An indoor guided vehicle runs on a 180 mm drive wheel. This part is the running surface on its iron rim.

- The rim is 158 mm across and 78 mm wide. It has five grooves, 4 mm wide and 0.8 mm deep, centred at 0, ±14 and ±28 mm from the middle of its width.
- The finished wheel measures 180 mm.
- It carries 4,905 N, with up to 2,450 N sideways when the vehicle turns on the spot, and drives with up to 120 N m.
- It must not creep or peel off the rim. A worn one is replaced together with its rim.
- The fixed frame comes as close as 93.5 mm from the axle.
- Floors are hard, dry and dusty.
- 2,000 a year.

Rim and wheel diameters leave 11 mm of thickness. I use polyurethane rubber of 95 Shore A, hard enough for half a tonne on a narrow footprint. It is poured round the blasted and primed rim in a mould, so it bonds as it cures and needs no separate fitting.

The bond takes the side force at the footprint, not all round the rim. I estimate a footprint about 20 mm long and 69 mm wide: 2,450 N over 1,380 mm² is 1.8 MPa. Cast polyurethane on well blasted and primed iron holds 5 MPa or more, so the bond is strong enough by a factor of nearly 3, but only if that preparation is done properly. The material also fills the five grooves, which keep the tread in place sideways if the bond starts to fail at an edge.

The tread is 77 mm wide at its base and stops 0.5 mm short of each rim edge, so no thin lip hangs over. Its sides lean in by 1.5 mm, which helps it out of the mould. The running edges are rounded to 3 mm, because a sharp edge would tear in a scrubbing turn. About 69 mm stays flat on the floor.

The part in build123d (millimetres):

```python
"""Tread. z runs along the axle; the middle of the rim's width lies at z = -1."""

from math import hypot
from build123d import *

WHEEL_D, TREAD_Z, TREAD_EDGE_R, TREAD_LEAN = 180, (-39.5, 37.5), 3, 1.5
RIM_D = 158
KEY_GROOVE_D, KEY_GROOVE_W, KEY_GROOVE_Z = 156.4, 4, range(-31, 30, 14)


def chamfered(profile):
    """The corners (diameter, station) of a closed profile, with its chamfers cut."""
    corners = []
    for k, (d, z, *size) in enumerate(profile):
        for other in (profile[k - 1], profile[(k + 1) % len(profile)]) if size else ():
            share = size[0] / hypot((other[0] - d) / 2, other[1] - z)
            corners.append((d + (other[0] - d) * share, z + (other[1] - z) * share))
        if not size:
            corners.append((d, z))
    return corners


def half_section(profile):
    with BuildSketch(Plane.XZ) as section:
        Polygon(*[(d / 2, z) for d, z in chamfered(profile)], align=None)
    return section.sketch


def ring_profile(bore, outside, width, edge=0.0):
    size = (edge,) if edge else ()
    return [(bore, 0, *size), (outside, 0, *size), (outside, width, *size), (bore, width, *size)]


def turned(profile):
    with BuildPart() as piece:
        revolve(half_section(profile), Axis.Z)
    return piece.part


def tread_keys():
    """Shallow grooves in the rim, which the tread fills."""
    return [Pos(0, 0, z) * turned(ring_profile(KEY_GROOVE_D, RIM_D + 2, KEY_GROOVE_W)) for z in KEY_GROOVE_Z]


left, right = TREAD_Z
with BuildPart() as tread:
    with BuildSketch(Plane.XZ) as section:
        Polygon((RIM_D / 2, left), (WHEEL_D / 2, left + TREAD_LEAN), (WHEEL_D / 2, right - TREAD_LEAN), (RIM_D / 2, right), align=None)
        fillet(section.vertices().group_by(Axis.X)[-1], TREAD_EDGE_R)
    revolve(axis=Axis.Z)
    add(tread_keys())

result = tread.part
```
